- Keeps a rotating shaft from being pulled out of a lock cylinder. One design has to serve two shafts.
- Both shafts: 12.95 mm diameter in a 13 mm bore. Measured from the face where the bore opens into a 10 mm wide cam gap, both grooves reach 0.99 mm into the gap and the cam's ring starts 1.15 mm away.
- Shaft A: groove 11.5 mm diameter, 1.1 mm wide; the part turns with it.
- Shaft B: groove 11.3 mm diameter, 3.3 mm wide; the shaft must turn and slide freely through the part.
- Fitting: sideways through the gap, with both shafts already in place.
- Room: inside the 17 mm barrel.
- Load: 300 N along the shaft.
- Visible in the gap of a brass lock. 200,000 a year.

To hold 300 N all round, I want a wide ring: 11.5 mm bore, 16.6 mm outside, wrapped 250° round the shaft. Centred, it lies 0.2 mm inside the barrel's surface.

A spring clip of that width won't do. Opening it far enough to pass the groove, to a 12.9 mm bore, strains its edge by 1.275 × (1/7.03 - 1/7.73) = 1.6 %, more than spring steel gives back. So it is soft DC01 steel, blanked open from strip and brass plated, and closed in the groove with jaws. Open, its mouth is 11.8 mm wide and passes over both grooves. Closed, it fits the 11.5 mm groove and lies free in the 11.3 mm one.

At 0.91 mm thick it leaves 0.24 mm in the space beside the cam. The pull shears it over 250/360 × π × 13 × 0.91 = 26 mm², or 12 MPa. The corners are rounded by 0.4 mm.

The model, in CadQuery:

```python
"""Clip. Its mouth opens toward +y. Bent open to a wider bore, it keeps its length."""

import math

import cadquery as cq

GROOVE_D = 11.5
CLIP_D, CLIP_T = 16.6, 0.91
CLIP_WRAP = 250
CLIP_CORNER = 0.4
bore = GROOVE_D

width = (CLIP_D - GROOVE_D) / 2
wrap = CLIP_WRAP * (GROOVE_D + width) / (bore + width)
inner = bore / 2
outer = bore / 2 + width
end_x = math.sin(math.radians(wrap / 2))
end_y = -math.cos(math.radians(wrap / 2))

result = (
    cq.Workplane("XY")
    .moveTo(-inner * end_x, inner * end_y)
    .threePointArc((0, -inner), (inner * end_x, inner * end_y))
    .lineTo(outer * end_x, outer * end_y)
    .threePointArc((0, -outer), (-outer * end_x, outer * end_y))
    .close()
    .extrude(CLIP_T)
    .edges("|Z")
    .fillet(CLIP_CORNER)
)
```
